Each hull of an electric boat needs a carrier for its motor electronics, hung under the deck between two hatches. 100 a year.

Datum: centre of the deck socket, on the deck's underside; y forward, z up.
- Socket: 16 mm body, four M3 screws from above on a 20 mm square.
- Toggle switch: 6 mm bush at x = -48.
- Circuit board: 108 x 72 mm, M3 holes on 98 x 62 mm, upright, centred 65 mm down. It faces aft; its two power sockets, 16 x 8 mm, must be reached from forward, at x = ±30 and 41 mm down.
- Speed controller: 64 x 30 x 12 mm, two M3 threads 56 mm apart, 72 mm down, on the forward side. It gets warm.
- Hatch reinforcements, 6 mm thick, lie against the deck beyond y = -28 and y = 28. The hull's floor is 154 mm down.
- It enters by a 141 mm round hatch.
- Load: under 0.3 kg of gear. Damp air.

The socket's four screws are already there, so I hang everything from them and drill no more holes in the deck. One bend does it: a foot under the deck and a wall down from its aft edge.

I use 2 mm 5052 aluminium, laser cut and bent once. It is stiff enough for 0.3 kg and spreads the speed controller's heat. The foot runs from y = -26 to 17, which leaves 2 mm to the aft reinforcement. The wall is 114 mm wide and 106 mm deep, so the plate passes the hatch.

Pressed-in nuts and standoffs go into 4.2 mm holes, because nobody can hold a loose nut in there. The board stands on the aft side and the controller is screwed to the forward side. Two windows of 22 x 14 mm let the board's power sockets look through toward the forward hatch. The lower corners are rounded to 4 mm.

The part in CadQuery (millimetres):

```python
"""Controller plate. Hangs under the deck socket, and carries the hull board and the speed controller"""

import math

import cadquery as cq

CLEAR = {3: 3.4, 4: 4.5, 5: 5.5, 6: 6.6, 8: 9}  # clearance holes by screw size
CLINCH_HOLE = 4.2  # M3 clinch nuts and standoffs
THIN = 2
SIDES = (1, -1)
HATCH_Y = (389, 601)
SOCKET_Y = sum(HATCH_Y) / 2
SOCKET_HOLE, SOCKET_PITCH = 16, 20
SWITCH_X, SWITCH_HOLE = -48, 6.2
CARRIER_HALF, CARRIER_Y, CARRIER_DROP = 57, (-26, 17), 106  # from the deck socket
HULL_BOARD_HOLES = (98, 62)
HULL_BOARD_DROP = 65
ESC_HOLES = 56
ESC_DROP = 72
PLUG_WINDOW = (22, 14)
HULL_PLUGS = {"pack": (-30, 24), "controller": (30, 24), "socket": (-14, -28), "switch": (-34, -28), "throttle": (34, -28)}  # on the hull board


def corners(width, length):
    return [(sx * width / 2, sy * length / 2) for sx, sy in ((-1, -1), (1, -1), (1, 1), (-1, 1))]


def angle_strip(foot, height, t, plane):
    """The section of a bent angle with its outer corner at the origin."""
    inner, outer = (2 * t - r * math.sqrt(0.5) for r in (t, 2 * t))
    return (
        cq.Workplane(plane)
        .moveTo(2 * t, 0)
        .lineTo(foot, 0)
        .lineTo(foot, t)
        .lineTo(2 * t, t)
        .threePointArc((inner, inner), (t, 2 * t))
        .lineTo(t, height)
        .lineTo(0, height)
        .lineTo(0, 2 * t)
        .threePointArc((outer, outer), (2 * t, 0))
        .close()
    )


def deck_holes():
    """Deck socket, its four screws and the switch: x, y, diameter."""
    return [(0, SOCKET_Y, SOCKET_HOLE), (SWITCH_X, SOCKET_Y, SWITCH_HOLE), *[(x, SOCKET_Y + y, CLEAR[3]) for x, y in corners(SOCKET_PITCH, SOCKET_PITCH)]]


def carrier_wall():
    """The controller plate's hanging leg, seen from aft."""
    return cq.Plane(origin=(0, CARRIER_Y[0], 0), xDir=(1, 0, 0), normal=(0, -1, 0))


side = cq.Plane(origin=(CARRIER_HALF, CARRIER_Y[0], 0), xDir=(0, 1, 0), normal=(-1, 0, 0))
plate = (
    angle_strip(CARRIER_Y[1] - CARRIER_Y[0], CARRIER_DROP, THIN, side)
    .extrude(2 * CARRIER_HALF)
    .edges("(|Z and >Y) or (|Y and <Z)")
    .fillet(4)
)

for x, y, d in deck_holes():
    hole = CLINCH_HOLE if d == CLEAR[3] else d
    plate = plate.cut(cq.Workplane("XY").center(x, y - SOCKET_Y).circle(hole / 2).extrude(-THIN))

board_holes = (
    cq.Workplane(carrier_wall())
    .pushPoints([(x, z - HULL_BOARD_DROP) for x, z in corners(*HULL_BOARD_HOLES)])
    .circle(CLINCH_HOLE / 2)
    .extrude(-THIN)
)
esc_holes = (
    cq.Workplane(carrier_wall())
    .pushPoints([(s * ESC_HOLES / 2, -ESC_DROP) for s in SIDES])
    .circle(CLEAR[3] / 2)
    .extrude(-THIN)
)
# the board's two XT60 sockets look through, toward the forward hatch
windows = (
    cq.Workplane(carrier_wall())
    .center(0, -HULL_BOARD_DROP)
    .pushPoints([HULL_PLUGS["pack"], HULL_PLUGS["controller"]])
    .rect(*PLUG_WINDOW)
    .extrude(-THIN)
    .edges("|Y")
    .fillet(3)
)

result = plate.cut(board_holes).cut(esc_holes).cut(windows)
```
